A servo motor has to sit on a reducer turned by 45°, so that its sockets face the cable duct. Both use the same hole circle, so they can't be bolted together directly in that position.

The reducer's flange is 126 mm square, with a 110 mm recess 4 mm deep and four M8 threads on a 145 mm circle, in the corners. The motor's face is 130 mm square, with a 110 mm spigot 5 mm long and four 9 mm holes on 145, 45° away from the reducer's. Its bolts are M8 × 25 and reach 11.4 mm past its face. A coupling 58 mm across passes through the middle.

The coupling is rigid, so each joint may have only 0.01 mm of play. Old and new motors will be swapped on this part for years. 400 a year, indoors, dusty.

Eight holes share one 145 mm circle: four counterbored ones for the screws into the reducer, and four M8 threads between them for the motor. The threads lie 72.5 mm out toward the middle of each side, so the plate must be 158 mm square to keep 2.5 mm of metal outside them.

It is 12 mm thick. The motor bolts get 11.4 mm of thread and don't reach the reducer. The reducer's screw heads sink 8.5 mm and leave the motor's face flat. Steel rather than aluminium, because these threads are used at every motor change.

The blank is laser cut and then turned. A 3.5 mm spigot fits the reducer's recess, and a 5.5 mm deep recess takes the motor's spigot. Each is turned to its gauged mate for the 0.01 mm, so any other motor's spigot, old or new, must be gauged before it goes on: within j5 it may differ by 0.015 mm, which leaves up to 0.025 mm of play or makes it bind. A motor that misses the 0.01 mm needs a plate turned to it. An 80 mm hole clears the coupling. The paint is masked off the fits, the threads, the counterbores and both clamped faces, where a film could tilt the motor and let the screws and bolts slacken.

The model, in build123d:

```python
"""Adapter plate. Spigot 110 toward the reducer; recess 110 and four M8 on 145 for the motor, turned by 45 degrees."""

from build123d import *

CLEAR = {3: 3.4, 4: 4.5, 5: 5.5, 6: 6.6, 8: 9, 10: 11}
LEAD_IN = 0.5
MOTOR_FIT = 0.01  # H6/j5, the adapter plate turned to its gauged mates: the two spigots keep the rigid coupling in line with the reducer's shaft
SPIGOT_D = 110
MOTOR_PCD = 145
COVER_SINK_D = 14
COVER_SINK = 8.5
PLATE_W, PLATE_T, PLATE_HOLE, PLATE_SPIGOT, PLATE_RECESS = 158, 12, 80, 3.5, 5.5


def section(points):
    """Half the section of a round piece, from (diameter, z) corners; a third number chamfers that corner."""
    corners = []
    for before, (d, z, *cut), after in zip(points[-1:] + points[:-1], points, points[1:] + points[:1]):
        here = Vector(d / 2, z)
        corners += [here + (Vector(p[0] / 2, p[1]) - here).normalized() * cut[0] for p in (before, after)] if cut else [here]
    return [(p.X, p.Y) for p in corners]


def turned(points):
    """The sketch to revolve about z."""
    with BuildSketch(Plane.XZ) as sketch:
        Polygon(*section(points), align=None)
    return sketch.sketch


with BuildPart() as plate:
    with BuildSketch():
        RectangleRounded(PLATE_W, PLATE_W, 1)
    extrude(amount=PLATE_T)
    revolve(turned([(0, 0), (0, -PLATE_SPIGOT), (SPIGOT_D - MOTOR_FIT, -PLATE_SPIGOT, LEAD_IN), (SPIGOT_D - MOTOR_FIT, 0)]), Axis.Z)
    revolve(turned([(0, -PLATE_SPIGOT), (PLATE_HOLE, -PLATE_SPIGOT), (PLATE_HOLE, PLATE_T - PLATE_RECESS), (SPIGOT_D, PLATE_T - PLATE_RECESS), (SPIGOT_D, PLATE_T - LEAD_IN), (SPIGOT_D + 2 * LEAD_IN, PLATE_T), (0, PLATE_T)]), Axis.Z, mode=Mode.SUBTRACT)
    with Locations((0, 0, PLATE_T)):
        with PolarLocations(MOTOR_PCD / 2, 4):
            Hole(4)  # M8
        with PolarLocations(MOTOR_PCD / 2, 4, 45):
            CounterBoreHole(CLEAR[8] / 2, COVER_SINK_D / 2, COVER_SINK)

result = plate.part
```
